Four of these join the hub of a rotary toolholder tray to its square rim. Distances are from the hub's axis, heights from the shoulder on which the part stands.

- Inner end: welded to a round hub of 68 mm diameter.
- Outer end: welded to a flat rim face at 320 mm.
- Two deck sheets lie on top at a height of 40 mm. Their edges are 2 mm either side of the centre line, and one weld in the gap must catch both sheets and this part.
- Sockets hang through slots that begin 23 mm from the centre line on one side and 27 mm on the other.
- Two strips on edge, 25 x 2 mm and level with the top, are welded to one side at 116.5 and 223.5 mm.
- Worst load: 800 N acting 193 mm from the axis, taken by one of the four alone.
- Both ends are closed by welding. The frame is then washed and powder-coated.
- Yearly need: 4,000.

The load bends the root with 800 N x (193 − 34) mm = 127 Nm. S235 tube of 40 x 20 x 1.5 mm, set on edge, has a section modulus of about 1,630 mm³, so the stress is 78 MPa, a third of yield. It fills the 40 mm between shoulder and deck, and weighs 0.37 kg where solid bar would weigh 1.8 kg.

Its 20 mm width, less the 3 mm corner radii, gives each deck sheet 5 mm of flat to lie on and stays at least 13 mm clear of the slots.

The tube is sawn to length. The root is then coped on the mill to a 34 mm radius, so that it meets the hub all round with a tight joint for welding. The outer end is square. The welds close both ends, so a 5 mm hole in the underside, 280 mm from the axis, lets out gas and wash water.

The part in OpenSCAD (millimetres):

```openscad
// Arm. Spoke from hub to rim, its root coped to the sleeve; the origin is on the hub's axis, at half the tube's height, 20 mm above the shoulder.

$fn = 96;

FRAME = 680;
TUBE_W = 20;
TUBE_H = 40;
TUBE_WALL = 1.5;
TUBE_R = 3;
ARM_END = FRAME / 2 - TUBE_W;
VENT_D = 5;  // drain in the underside of each tube
VENT_X = 280;
SLEEVE_D = 68;
eps = 0.01;

module rounded_rectangle(w, h, r) {
    offset(r = r)
        square([w - 2 * r, h - 2 * r], center = true);
}

module tube_section() {
    difference() {
        rounded_rectangle(TUBE_W, TUBE_H, TUBE_R);
        rounded_rectangle(TUBE_W - 2 * TUBE_WALL, TUBE_H - 2 * TUBE_WALL, TUBE_R - TUBE_WALL);
    }
}

module arm() {
    difference() {
        rotate([90, 0, 90])
            linear_extrude(ARM_END)
                tube_section();
        cylinder(d = SLEEVE_D, h = TUBE_H + 2 * eps, center = true, $fn = 256);
        translate([VENT_X, 0, -TUBE_H])
            cylinder(d = VENT_D, h = TUBE_H);
    }
}

arm();
```
